A solar wing swings on a satellite's front wall, and this is the fixed half of one of its hinges, which also stops the wing when open. The hinge axis runs parallel to the wall, 5 mm above it; a dispenser rail begins 2.65 mm to the left of it, seen from the moving half. The wall is 3 mm thick and can take M1.6 threads. The moving half begins 7 mm beyond this one's end. A pin of 1.9 mm diameter enters that end by up to 4.5 mm, and a spring leg of 0.4 mm wire enters 1.75 mm from the axis, at 45° toward the wall and the rail. After opening 135°, the moving half's flat flank stands at 45° to the wall, 2.4 mm from the axis on the wall's side, away from the rail. The folded panel lies 2.5 mm above the axis. At launch the hinge pulls 15 N; open, the spring holds about 3 N mm on the stop. Four are made a year.

The room to the rail sets the width: 4.8 mm, with a round top of 2.4 mm radius about the axis, just under the folded panel. The bar stands on the wall over its whole 28.5 mm.

A finger 12 mm long crosses the 7 mm gap and reaches 5 mm along the moving half. Its 45° face lies 2.4 mm from the axis, so the flank lands flat on it at 135°.

The end has a 2 mm bore, 6 mm deep, for the pin, and a 0.5 mm hole for the spring's leg. Two M1.6 cap screws stand 17.5 and 25.5 mm from the end, their heads sunk in 3.2 mm counterbores. If the nearer one takes all the prying, it bears 15 x 32 / 11 = 44 N, or 34 MPa.

The counterbores leave walls of 0.7 mm at most, which favours the stronger 7075-T6. The piece is milled standing, so that bore and stop face are cut in one holding, then lying for the screws.

CAD program (build123d, mm):

```python
"""Right bracket. The hinge axis is z, with the moving half toward +z; the wall lies at y = -5, and the rail toward -x."""

import math
from build123d import *

CLEAR = {1.6: 1.8, 2: 2.4, 2.5: 2.9, 3: 3.4}
CAP_HEAD = {1.6: 3, 2: 3.8, 2.5: 4.5, 3: 5.5}  # ISO 4762
DEPTH = 100
RECESS = 1
OUTER = DEPTH / 2 - RECESS
RIGHT_ROOT = (102, -54)
ROOT_TRAVEL = 135
LEAF_R = 2.4
LEAF_L = 28.5
LEAF_SCREWS = (17.5, 21.5, 25.5)
PIN_D = 2
PIN_HOLE = 6
COIL_R = 1.75
LEG_HOLE_D = 0.5
LEG_HOLE = 3
FINGER_L, FINGER_EDGE = 12, 0.1
BRACKET_BASE = -OUTER - RIGHT_ROOT[1]
BRACKET_SCREWS, BRACKET_SEAT = LEAF_SCREWS[::2], 0.6
Y = Vector(0, 1, 0)
Z = Vector(0, 0, 1)
DOWN = (Align.CENTER, Align.CENTER, Align.MAX)


def facing(way, points):
    """Places on a face that looks along way."""
    return [Location(Plane(tuple(p), z_dir=way)) for p in points]


def ring_of(radius, count, first=0):
    return [(radius * math.cos(a), radius * math.sin(a)) for a in (math.radians(first + k * 360 / count) for k in range(count))]


def level(points, z):
    return [(x, y, z) for x, y in points]


def drilled(places, d, depth, blind=False):
    with Locations(*places):
        Cylinder(d / 2, depth, align=DOWN, mode=Mode.SUBTRACT)
        if blind:
            with Locations((0, 0, -depth)):
                Cone(0, d / 2, 0.3 * d, align=DOWN, mode=Mode.SUBTRACT)


def between(a0, a1, b0, b1, radius=0, mode=Mode.ADD):
    """A rectangle by its edges."""
    with Locations(((a0 + a1) / 2, (b0 + b1) / 2)):
        if radius:
            RectangleRounded(abs(a1 - a0), abs(b1 - b0), radius, mode=mode)
        else:
            Rectangle(abs(a1 - a0), abs(b1 - b0), mode=mode)


def knuckle_holes(way, leg_angle):
    """The pin's bore and the hole for the spring's leg, in the end face at z = 0."""
    drilled(facing(way, [(0, 0, 0)]), PIN_D, PIN_HOLE, blind=True)
    drilled(facing(way, level(ring_of(COIL_R, 1, leg_angle), 0)), LEG_HOLE_D, LEG_HOLE, blind=True)


STOP_LINE = LEAF_R * math.sqrt(2)  # the leaf's flank at 135 degrees
way = 1

with BuildPart() as bracket:
    with BuildSketch():
        Circle(LEAF_R)
        between(-LEAF_R, LEAF_R, -BRACKET_BASE, 0)
    extrude(amount=-way * LEAF_L)
    with BuildSketch():
        Polygon((LEAF_R, LEAF_R - STOP_LINE), (-FINGER_EDGE, -FINGER_EDGE - STOP_LINE), (-FINGER_EDGE, -BRACKET_BASE), (LEAF_R, -BRACKET_BASE), align=None)
    extrude(amount=FINGER_L, dir=way * Z)
    knuckle_holes(way * Z, 90 + ROOT_TRAVEL)
    seats = facing(Y, [(0, LEAF_R, -way * z) for z in BRACKET_SCREWS])
    drilled(seats, CLEAR[1.6], LEAF_R + BRACKET_BASE)
    drilled(seats, CAP_HEAD[1.6] + 0.2, LEAF_R - BRACKET_SEAT)

result = bracket.part
```
